- Keeps two hinged blades on the hub of a small drone's rotor, and comes off with a small screwdriver when a blade is replaced.
- Hub: two posts, 2.9 mm in diameter and 12.4 apart, with 1.1 mm holes for 1.4 mm self-tapping screws. Between them stands a round boss of 6.0 mm. All three end at the same height.
- Blades: their eyes, 5.4 mm across, lie round the posts and end 0.2 mm below the tops. They must stay free to swing.
- Lift presses each eye upward with up to 0.25 N. The rotor turns at up to 9,100 rpm, so balance matters.
- Room: when the drone is folded, its body passes 3.0 mm above the posts' tops.
- 1.2 million a year.

The plate rests on the posts and the boss, not on the blades, so tightening the screws can't pinch the eyes. It is a slot shape, 19.0 × 6.6 mm, the same about both middle lines for balance. At 6.6 mm wide it covers the 5.4 mm eyes all round.

It is 2.2 mm high, which leaves 0.8 mm under the passing body. Each screw head sinks into a 3.0 mm counterbore, all but 0.05 mm of it, with 1.1 mm of plastic underneath. A pocket in the top, about 6.8 × 3.8 mm, takes the middle down to the same 1.1 mm. That saves mass on the rotor and avoids a thick lump that would sink as it cools.

Moulded ABS is stiff enough for half a newton. The upper edges are rounded by 0.6 mm, since this part spins near fingers. The gate goes in the middle of the pocket's floor, where its scar stays below the top. The underside must stay flat: a scar there would hold the plate off the boss or rub on an eye.

The model, in CadQuery:

```python
"""Clamp plate."""

import math
import cadquery as cq

DRAFT = 1.0
RIB_DRAFT = 0.6
CLEAR_D = 1.6
COUNTERBORE_D = 3.0
GRIP = 1.1
HINGE_R = 6.2
HUB_W = 6.6
CLAMP_H, CLAMP_POCKET = 2.2, (3.4, 1.9)  # the pocket's half sizes


def slope(degrees):
    return math.tan(math.radians(degrees))


def eased_oblong(workplane, x, y, ease):
    """A rectangle of half sizes x and y; ease rounds the corners."""
    back = ease * math.sqrt(2)
    return (
        workplane.moveTo(-x, -y + back)
        .bezier([(-x, -y), (-x + back, -y)], includeCurrent=True)
        .lineTo(x - back, -y)
        .bezier([(x, -y), (x, -y + back)], includeCurrent=True)
        .lineTo(x, y - back)
        .bezier([(x, y), (x - back, y)], includeCurrent=True)
        .lineTo(-x + back, y)
        .bezier([(-x, y), (-x, y - back)], includeCurrent=True)
        .close()
    )


HINGES = [(HINGE_R, 0), (-HINGE_R, 0)]

plate = (
    cq.Workplane("XY")
    .slot2D(2 * HINGE_R + HUB_W, HUB_W)
    .extrude(CLAMP_H)
    .faces(">Z")
    .edges()
    .fillet(0.6)
    .faces(">Z")
    .workplane(origin=(0, 0, CLAMP_H))
    .pushPoints(HINGES)
    .hole(CLEAR_D)
)

counterbores = (
    cq.Workplane("XY", origin=(0, 0, GRIP))
    .pushPoints(HINGES)
    .circle(COUNTERBORE_D / 2)
    .extrude(CLAMP_H + 0.5 - GRIP, taper=-RIB_DRAFT)
)

x, y = CLAMP_POCKET
depth = CLAMP_H - GRIP
flare = depth * slope(DRAFT)
pocket = eased_oblong(cq.Workplane("XY", origin=(0, 0, GRIP)), x, y, 0.6)
pocket = eased_oblong(pocket.workplane(offset=depth), x + flare, y + flare, 0.6).loft(ruled=True)

result = plate.cut(counterbores).cut(pocket)
```
